- Joins an upright leg of a drone to its horizontal landing skid. Each aircraft has two skids with two legs each: 400 joints a year.
- Datum: the skid's axis, heights upward.
- Skid: round tube, 16 mm outside, which passes straight through.
- Leg: round tube, 16 mm outside. It ends 11 mm above the datum and is cross-drilled for an M3 x 30 bolt at 38 mm, parallel to the skid.
- Foam cushions, 36 mm in diameter, lie on the skid on both sides of the joint. They should meet the ground first.
- Worst case: the skid catches and pushes with 75 N at this joint, square to skid and leg.
- The skid must come off its legs for service.
- Wet ground, grit, frost.

Leg and skid cross at right angles in one small body, and a moulding tool would need cores from two directions. For 400 a year I sinter it in PA12, which is tough enough for knocks.

The barrel round the skid is 24 mm in diameter and 26 mm long. The cushions stand 6 mm further out, so they give that much before the tee meets the ground. Both bores are 16.2 mm: glue fills the gap on the skid, while the leg slides in and is held only by its bolt, so the skid comes off.

The leg sits 37 mm deep. A push of 75 N acts 29.5 mm below the middle of that socket, and the tilting pressure is about 6 x 2,213 / (16 x 37²) = 0.6 MPa, little for nylon. Between leg and skid 2.9 mm of material remains. Bosses at the bolt make flat seats 23 mm apart for head and nut, and the socket's mouth is chamfered to guide the leg.

Without a drain, the socket would fail in wet and frost: it would be a blind cup that opens upward, water could stand 25 mm deep in it, up to the bolt hole, and ice could then jam the leg or split the wall. So a 6 mm drain hole runs right through, square to skid and leg and centred 12.5 mm above the datum. Its bottom lies 1.5 mm under the leg's end, so that it drains the leg too; 1.4 mm of material remains over the skid's bore at the drain. Over a 3 mm hole, surface tension could hold about 10 mm of water, and grit would close it sooner. At 6 mm only a few millimetres would cling, but the leg covers all of the drain except its lowest 1.5 mm. Behind that slit up to about 10 mm of water may stay in the leg, where its ice has room to swell upward. Grit can settle there too, so the socket wants a rinse whenever the skid is off. The gap round the leg, 0.1 mm wide, keeps a film of water: its ice may hold the leg until it thaws, but swells by only 0.01 mm, too little to split the wall. The drain takes 6 of the 16 mm on which the leg bears there, so the tilting pressure rises to about 0.6 x 16 / 10 = 1 MPa, still little.

The model, in build123d:

```python
"""Skid tee. Origin on the skid's axis, which lies along x."""

from build123d import *

M3_CLEAR = 3.4
SKID_D = 36
LEG_D = 16
LEG_BOTTOM = 29
LEG_TOP = 262
LEG_PLAY = 0.2
LEG_BOLT_Z = 235
SOCKET_D = 22
TEE_D = 24
TEE_L = 26
TEE_TOP = 66
TEE_BOLT_Z = LEG_BOTTOM + LEG_TOP - LEG_BOLT_Z  # a leg fits either way up
DRAIN_D = 6
DRAIN_Z = LEG_BOTTOM + DRAIN_D / 2 - 1.5  # it reaches 1.5 under the leg's end, so that the leg empties too
UP = (Align.CENTER, Align.CENTER, Align.MIN)
CUT = Mode.SUBTRACT

high, bore = TEE_TOP - SKID_D / 2, (LEG_D + LEG_PLAY) / 2
with BuildPart() as tee:
    Cylinder(TEE_D / 2, TEE_L, rotation=(0, 90, 0))
    Cone(SOCKET_D / 2 + 0.5, SOCKET_D / 2 - 0.5, high, align=UP)
    with Locations(Plane((0, 0, TEE_BOLT_Z - SKID_D / 2), z_dir=(1, 0, 0))):
        Cylinder(4.5, SOCKET_D + 1)
        Hole(M3_CLEAR / 2)
    Cylinder(bore, TEE_L, rotation=(0, 90, 0), mode=CUT)
    with Locations((0, 0, high)):
        CounterSinkHole(bore, bore + 0.6, TEE_TOP - LEG_BOTTOM, 90)
    with Locations(Plane((0, 0, DRAIN_Z - SKID_D / 2), z_dir=(0, 1, 0))):  # drains the socket on both sides
        Hole(DRAIN_D / 2)

result = tee.part
```
